Rack panel for the front of an RF generator, to JIS C 6010: 480 x 149 mm, held by M5 screws on 465 x 100 mm, while side guides carry the weight; 300 a year. Seen from behind, in x/z mm from the middle of its lower edge, the side frames' lips take M4 fastenings at x ±203, z 35, 74.5 and 114, and two angles that carry the covers, 320 wide at z 3 to 14.5 and 134.5 to 146, take M3 at x ±45 and ±145, z 11 and 138. Eight 5 mm lamps stand at x -135 and -100, z 79.5, 89.5, 99.5 and 109.5, on a board 5 mm behind with M3 fastenings at x -146.5 and -88.5, z 75.5 and 113.5, and room air up to 40 °C needs at least 3,500 mm² of openings that stop a 12 mm finger.

The standard fixes the outline, and the guides take the weight, so a flat plate is enough. I punch it from 3 mm 5052-H32 aluminium and paint it, with the laps masked for earth contact.

Four open notches, 6 mm wide and 13 mm deep, take the M5 rack screws with 0.5 mm to spare above and below. Six small slots, 6 x 3.5 mm, lie near the ends.

The frames, angles and lamp board hang on flush studs, pressed into six 4 mm and twelve 3 mm holes before painting. The paint covers their heads, so none of them shows in front.

Air enters through 228 holes of 4.5 mm: 228 × 15.9 = 3,600 mm². The lowest row has its centres at z 17, so its edges, at 14.75, just clear the lower angle, which would otherwise cover them. The lamps look out through 5.5 mm holes.

The model, in CadQuery:

```python
"""Front panel, lying face down: its height, z in the brief, runs along y, and its rear face is at z = 0."""

import cadquery as cq

PANEL_W, PANEL_H, PANEL_T = 480, 149, 3  # JIS C 6010 rack panel
RACK_X, RACK_PITCH, NOTCH_W, NOTCH_DEPTH = 232.5, 100, 6, 13  # JIS C 6010: M5 screws, 465 x 100
SLOT_L, SLOT_W, SLOT_PITCH = 6, 3.5, 66.5
MID = PANEL_H / 2
LOW = 3
HIGH = 146
STUD_X, STUD_ZS = 203, (35, MID, 114)
FRONT_STUDS = [(s * STUD_X, z) for s in (-1, 1) for z in STUD_ZS]
LEDGE_HOLE = 8
LEDGE_XS = (-145, -45, 45, 145)
LEDGE_STUDS = [(x, z) for z in (LOW + LEDGE_HOLE, HIGH - LEDGE_HOLE) for x in LEDGE_XS]
VENT_D, VENT_PITCH, VENT_COLUMNS, VENT_ROWS, VENT_Z = 4.5, 10, 33, 7, 17
LAMP_AT = (-117.5, 94.5)
LAMPS = [(x, z) for x in (-17.5, 17.5) for z in (15, 5, -5, -15)]
LAMP_SCREWS = [(x, z) for x in (-29, 29) for z in (-19, 19)]


def around(centre, points):
    return [(centre[0] + u, centre[1] + v) for u, v in points]


def vent_holes(middle, low, columns):
    first = middle - (columns - 1) * VENT_PITCH / 2
    return [(first + (i + j % 2 / 2) * VENT_PITCH, low + j * VENT_PITCH / 2) for j in range(VENT_ROWS) for i in range(columns - j % 2)]


LAMP_STUDS = around(LAMP_AT, LAMP_SCREWS)

panel = (
    cq.Workplane("XY")
    .center(0, MID)
    .rect(PANEL_W, PANEL_H)
    .extrude(-PANEL_T)
    .rarray(PANEL_W, RACK_PITCH, 2, 2)
    .slot2D(2 * NOTCH_DEPTH, NOTCH_W)
    .cutBlind(-PANEL_T)
    .rarray(2 * RACK_X, SLOT_PITCH, 2, 3)
    .slot2D(SLOT_L, SLOT_W)
    .cutBlind(-PANEL_T)
    .center(0, -MID)
    .pushPoints(around(LAMP_AT, LAMPS))
    .hole(5.5)
    .pushPoints(FRONT_STUDS)
    .hole(4)  # flush studs under the paint
    .pushPoints(LAMP_STUDS + LEDGE_STUDS)
    .hole(3)
    .pushPoints(vent_holes(0, VENT_Z, VENT_COLUMNS))
    .hole(VENT_D)
)

result = panel
```
